Wall and dock sensors sit behind the front bumper of a robot floor cleaner and work in infrared. We need the piece that covers their openings, lets infrared through and hides what is behind.

Datum: the robot's upright centre axis, floor at z = 0, front toward −y. The bumper's outer face is a cone, radius 164.6 mm at z = 38 and 163.4 mm at z = 61. Between those heights it has a bed 2 mm deep, whose upper and lower edges flare outward by 4°. The bed runs round the front and ends on both sides at y = −16.5; its upper end corners have a 6 mm radius, under a top line at z = 61.4. The openings lie between z = 51.5 and 60.

The face must be flush, since it meets furniture daily. Indoor use, 100,000 a year.

The piece has to pass infrared, look dark and survive knocks against table legs. I choose polycarbonate with an infrared-passing tint; acrylic passes the light as well but cracks sooner.

It is one curved band, about 168° round, moulded and drawn straight forward. At its ends the band still stands nearly 6° to that direction, so it leaves the mould without slides. Its upper and lower edges follow the bed's 4° flare.

I keep it 0.15 mm smaller than the bed at the top and the bottom. There this leaves room for tolerance and for adhesive. At the ends it would be too little: the band is about 480 mm long, and a moulding scatter of 0.1% in both window and bed can add up to about 1 mm, where two such gaps give 0.3 mm. So both ends stop at y = −17, which leaves 0.5 mm at each. I take the end corners down to 5.85 mm, and the gap widens smoothly round them. The thickness is the bed's full 2 mm, so the outer face continues the bumper's cone with no step to catch. It has no clips or ribs; it is pressed home dry, and a thin glue that does not craze polycarbonate is then run into the gap along its lower edge and, only between the openings, along its upper edge. The openings reach to within 1 mm of the upper edge, and glue run in above them could creep over the window's back and dim the sensors. Glue laid behind it would hold its face proud of the cone.

The part in OpenSCAD (millimetres):

```openscad
// Bumper window.

$fn = 96;

BUMPER_R = 165;
BUMPER_LEAN = 3;
BUMPER_Z = 30;
WINDOW_Z = [38, 61];
WINDOW_END = -16.5;
WINDOW_ROUND = 6;
WINDOW_T = 2;
GAP = 0.15;     // above and below
END_GAP = 0.5;  // at each end, where the moulding scatter of the whole length gathers

function bumper_r(z) = BUMPER_R - (z - BUMPER_Z) * tan(BUMPER_LEAN);

// A band let into the bumper's wall; its upper and lower edges flare outward, as the bed's do.
module band(z, depth, gap) {
    flare = tan(4);
    rotate([0, 0, 180])
        rotate_extrude(angle = 180, $fn = 720)
            polygon([
                [bumper_r(z[0]) - depth, z[0] + gap + depth * flare],
                [bumper_r(z[0]), z[0] + gap],
                [bumper_r(z[1]), z[1] - gap],
                [bumper_r(z[1]) - depth, z[1] - gap - depth * flare]
            ]);
}

// An outline in y and z with its upper end corner rounded, carried across in x.
module across(bottom, top, end, corner) {
    rotate([90, 0, 90])
        linear_extrude(height = 360, center = true)
            hull() {
                translate([-180, bottom])
                    square([end + 180, top - corner - bottom]);
                translate([-180, bottom])
                    square([end - corner + 180, top - bottom]);
                translate([end - corner, top - corner])
                    circle(r = corner);
            }
}

intersection() {
    band(WINDOW_Z, WINDOW_T, GAP);
    across(WINDOW_Z[0] - 2, WINDOW_Z[1] + 0.4 - GAP, WINDOW_END - END_GAP, WINDOW_ROUND - GAP);
}
```
